A hollow gear shaft turns the gripper carrier of a swivel head by half a turn. Datum: the underside of its flange; z up.
- Two racks, module 1, 20°, pitch lines 10.5 mm either side of the axis, centred on z = 31.5, tips 9.5 mm from the axis. Tooth force 430 N; at a stop, 730 N sideways. They run along x; at one end of the swing, with the dowel toward +x, a rack tooth stands at x = 0, y = −10.5 and needs a gap there, within half a degree.
- Bearings, fitted before the shaft goes in from below: 25 × 7 from z = 11.5; 17 × 7 from z = 45, which takes 800 N both ways; a 1.1 mm shim lies between it and a 1 mm circlip. A seal runs on 30 mm from z = 7.5.
- Five 17 × 1.5 O-rings from z = 56.5, 6 mm apart. Between them, air enters at z = 59.5, 65.5, 71.5 and 77.5.
- A 12.97 mm sleeve, copper brazed in before hardening, leads the air down to z = 4.3, at 30°, 150°, 210° and 330°. It leaves below at 11 mm radius. The sleeve's head, 16 mm across and 0.9 mm thick with flats at x = ±6.55, is let into the underside, which keys it.
- Carrier: 42 mm seat; M4 screws at x = ±11, y = ±13.5; dowel at x = 17.7. 200 N sideways 40 mm below.
- 600 a year.

Entry from below orders the diameters: flange 42, seal collar 30, journal 25, teeth 23, shoulder 18.8, journal 17. Each passes what is already fitted, and the shoulder just clears the 19 mm between the racks. The pitch lines give 21 teeth.

The shaft is turned from 16MnCr5, hobbed, case hardened and ground, since teeth, seal collar and O-ring track all need a hard surface. Together the sideways loads put 11.4 N m on the 18 mm neck; round a 13 mm bore that is 27 N/mm².

A shoulder below the upper bearing and a circlip groove above it carry the thrust. The track is 16.95 mm across. Each 2 mm feed hole opens in a waist of 16.45 mm, so that no O-ring drags over its edge during assembly. In the 7 mm flange, radial holes at z = 4.3 take the air out to 11 mm radius; their outer ends are threaded M3 for plugs.

The part in CadQuery (millimetres):

```python
"""Pinion."""

import math
import cadquery as cq

PITCH = {2: 0.4, 3: 0.5, 4: 0.7, 5: 0.8, 6: 1.0}
LEAD_IN = 0.4
DOWEL_D = 4
DOWEL_FREE = DOWEL_D + 0.02
PLUG_THREAD = {3: 4.1, 4: 5.4, 5: 6.5}
MODULE, TEETH, PRESSURE_ANGLE, BACKLASH, FACE_WIDTH = 1, 21, 20, 0.04, 10
PITCH_R = MODULE * TEETH / 2
TOOTH_PITCH = math.pi * MODULE
HOUSING_HEIGHT = 37
HOUSING_Z = 71.5
TOP_Z = HOUSING_HEIGHT / 2
LOWER_BEARING, UPPER_BEARING = (25, 37, 7), (17, 26, 7)  # bore, outside, width
SHAFT_SEAL = (30, 37, 4)  # under the lower bearing
UPPER_SEAT_DEPTH = 5
BOSS_Z = -24
FLANGE_D, FLANGE_THICK, FLANGE_PLAY, FLANGE_GAP = 42, 7, 0.03, 0.5
PINION_Z = HOUSING_Z + BOSS_Z - FLANGE_GAP - FLANGE_THICK
PINION_LENGTH, NECK_D, NECK_FILLET, TRACK_D, PINION_BORE = 84.5, 18, 0.5, 16.95, 13
JOURNAL_PLAY = 0.01  # the shaft slides in both bearings, and comes out by hand to be timed to the racks
LOWER_JOURNAL_Z = FLANGE_THICK + FLANGE_GAP + SHAFT_SEAL[2]
LOWER_JOURNAL_TOP = LOWER_JOURNAL_Z + LOWER_BEARING[2] - 1.5
COLLAR_TOP, COLLAR_LEAD, COLLAR_LEAD_LENGTH = LOWER_JOURNAL_Z - 0.3, 0.4, 1  # the shaft seal runs on this collar
TEETH_Z = HOUSING_Z - PINION_Z - 4  # within the racks' width, and a hob's run-out above the lower journal
UPPER_JOURNAL_Z = HOUSING_Z + TOP_Z - UPPER_SEAT_DEPTH - PINION_Z
SHOULDER_D, SHOULDER_LENGTH, SHOULDER_RAMP = 18.8, 1.5, 1  # under the upper bearing; it just passes between the racks
UNDERCUTS = [(LOWER_BEARING[0] - 0.4, COLLAR_TOP), (UPPER_BEARING[0] - 0.4, UPPER_JOURNAL_Z)]  # diameter and shoulder: the grinding wheel's run-outs
SHIM_THICK = 1.1
CLIP_GROOVE_D, CLIP_GROOVE_WIDTH, CLIP_THICK = 16.2, 1.1, 1  # DIN 471
SHIM_Z = UPPER_JOURNAL_Z + UPPER_BEARING[2]
CLIP_Z = SHIM_Z + SHIM_THICK + CLIP_THICK - CLIP_GROOVE_WIDTH
TRACK_LEAD, TRACK_LEAD_LENGTH = 0.6, 1.6
WAIST_D, WAIST_WIDTH, WAIST_RAMP = 16.45, 2.2, 0.7  # each feed hole opens in a waist, so that no rotary seal touches its edge on the way in
AIR_ANGLES = (30, 150, 210, 330)
AIR_R = 11
AIR_Z = 4.3
FEED_D = 2
AIR_PORTS = [(AIR_R * math.cos(math.radians(a)), AIR_R * math.sin(math.radians(a))) for a in AIR_ANGLES]
FLANGE_SCREWS = [(x * 11, y * 13.5) for x in (-1, 1) for y in (-1, 1)]
FLANGE_DOWEL = (17.7, 0)
GAP_ANGLE = -90  # from the dowel hole to a gap between two teeth, within half a degree
KEY_POCKET, KEY_POCKET_R, KEY_DEPTH = (13.3, 17), 3, 1
BASE_Z = HOUSING_Z + TOP_Z
RING_PITCH = 6
RING_CHANNELS = [9.5 + k * RING_PITCH for k in range(4)]


def core(d):
    """Tap drill of a coarse thread."""
    return round(d - PITCH[d], 2)


def circles(part, d):
    """Round edges of diameter d, from the lowest up."""
    edges = part.edges("%CIRCLE").filter(lambda edge: math.isclose(edge.radius(), d / 2))
    return edges.sort(lambda edge: edge.Center().z).vals()


def radial(angle, r, z):
    """Workplane at radius r and height z that looks outward along angle."""
    x, y = math.cos(math.radians(angle)), math.sin(math.radians(angle))
    return cq.Workplane(cq.Plane(origin=(r * x, r * y, z), xDir=(0, 0, 1), normal=(x, y, 0)))


FEED_HEIGHTS = [BASE_Z + z - PINION_Z for z in RING_CHANNELS]


def pinion_gap():
    """One gap between two involute teeth, on the x axis."""
    pressure = math.radians(PRESSURE_ANGLE)
    base_r, root_r, tip_r = PITCH_R * math.cos(pressure), PITCH_R - 1.25 * MODULE, PITCH_R + 1.1 * MODULE
    involute = lambda a: math.tan(a) - a
    half_gap = lambda r: (TOOTH_PITCH / 2 + BACKLASH) / (2 * PITCH_R) - involute(pressure) + involute(math.acos(min(base_r / r, 1)))
    at = lambda r, hand: (r * math.cos(half_gap(r)), hand * r * math.sin(half_gap(r)))
    radii = [base_r + (tip_r - base_r) * k / 6 for k in range(7)]
    return (
        cq.Workplane("XY")
        .moveTo(*at(radii[0], -1))
        .spline([at(r, -1) for r in radii[1:]], includeCurrent=True)
        .lineTo(*at(radii[-1], 1))
        .spline([at(r, 1) for r in radii[-2::-1]], includeCurrent=True)
        .lineTo(*at(root_r, 1))
        .lineTo(*at(root_r, -1))
        .close()
    )


def pinion_profile(stock=0.0):
    """Outside of the pinion shaft as radius and height, from the flange up; stock is left on what is ground."""
    flange, collar, neck, tip = (FLANGE_D - FLANGE_PLAY) / 2 + stock, SHAFT_SEAL[0] / 2 + stock, NECK_D / 2, PITCH_R + MODULE
    lower, upper, track = (LOWER_BEARING[0] - JOURNAL_PLAY) / 2 + stock, (UPPER_BEARING[0] - JOURNAL_PLAY) / 2 + stock, TRACK_D / 2 + stock
    lower_top, teeth_top, shoulder = LOWER_JOURNAL_TOP, TEETH_Z + FACE_WIDTH, UPPER_JOURNAL_Z - SHOULDER_LENGTH
    floor, rim = WAIST_WIDTH / 2, WAIST_WIDTH / 2 + WAIST_RAMP * (track - WAIST_D / 2) / ((TRACK_D - WAIST_D) / 2)
    waists = [point for z in FEED_HEIGHTS for point in ((track, z - rim), (WAIST_D / 2, z - floor), (WAIST_D / 2, z + floor), (track, z + rim))]
    return [(flange - LEAD_IN, 0), (flange, LEAD_IN), (flange, FLANGE_THICK), (collar, FLANGE_THICK),
            (collar, COLLAR_TOP - COLLAR_LEAD_LENGTH * (1 + stock / COLLAR_LEAD)), (SHAFT_SEAL[0] / 2 - COLLAR_LEAD, COLLAR_TOP),
            (lower, COLLAR_TOP), (lower, lower_top - LEAD_IN - stock), (lower - LEAD_IN - stock, lower_top), (neck, lower_top),
            (neck, TEETH_Z), (tip, TEETH_Z), (tip, teeth_top - LEAD_IN), (tip - LEAD_IN, teeth_top), (neck, teeth_top),
            (neck, shoulder - SHOULDER_RAMP), (SHOULDER_D / 2, shoulder), (SHOULDER_D / 2, UPPER_JOURNAL_Z), (upper, UPPER_JOURNAL_Z),
            (upper, CLIP_Z), (CLIP_GROOVE_D / 2, CLIP_Z), (CLIP_GROOVE_D / 2, CLIP_Z + CLIP_GROOVE_WIDTH), (track, CLIP_Z + CLIP_GROOVE_WIDTH), *waists,
            (track, PINION_LENGTH - TRACK_LEAD_LENGTH * (1 + stock / TRACK_LEAD)), (TRACK_D / 2 - TRACK_LEAD, PINION_LENGTH)]


pinion = (
    cq.Workplane("XZ")
    .polyline([(PINION_BORE / 2, 0), *pinion_profile(), (PINION_BORE / 2, PINION_LENGTH)])
    .close()
    .revolve(360, (0, 0, 0), (0, 1, 0))
)
pinion = pinion.newObject([*circles(pinion, NECK_D)[:3], circles(pinion, SHAFT_SEAL[0])[0]]).fillet(NECK_FILLET)

undercuts = (
    cq.Workplane("XZ")
    .pushPoints([(size / 2 + 2 * NECK_FILLET, z + NECK_FILLET) for size, z in UNDERCUTS])
    .slot2D(4 * NECK_FILLET, 2 * NECK_FILLET)
    .revolve(360, (0, 0, 0), (0, 1, 0))
)
pinion = pinion.cut(undercuts)

gap = pinion_gap().extrude(FACE_WIDTH + 2 * NECK_FILLET).val()
gaps = (
    cq.Workplane("XY", origin=(0, 0, TEETH_Z - NECK_FILLET))
    .polarArray(0, GAP_ANGLE, 360, TEETH)
    .eachpoint(lambda loc: gap.moved(loc), True)
)
pinion = pinion.cut(gaps)

# keys the sleeve's head
key_pocket = cq.Workplane("XY").box(*KEY_POCKET, KEY_DEPTH, centered=(True, True, False)).edges("|Z").fillet(KEY_POCKET_R)
pinion = pinion.cut(key_pocket)

# each gripper channel: in from its ring, down the sleeve, out through the flange
for angle, height in zip(AIR_ANGLES, FEED_HEIGHTS):
    pinion = pinion.copyWorkplane(radial(angle, TRACK_D / 2 + 1, height)).hole(FEED_D, 4)
    pinion = pinion.copyWorkplane(radial(angle, FLANGE_D / 2, AIR_Z)).cboreHole(
        core(3), 3, PLUG_THREAD[3], (FLANGE_D - PINION_BORE) / 2 + 1
    )

underside = cq.Workplane(cq.Plane(origin=(0, 0, 0), xDir=(1, 0, 0), normal=(0, 0, -1)))
pinion = (
    pinion.copyWorkplane(underside)
    .pushPoints(AIR_PORTS)
    .hole(FEED_D, AIR_Z)
    .pushPoints(FLANGE_SCREWS)
    .hole(4, FLANGE_THICK)
    .pushPoints([FLANGE_DOWEL])
    .cskHole(DOWEL_FREE, DOWEL_FREE + 2 * LEAD_IN, 90, FLANGE_THICK)
)

result = pinion
```
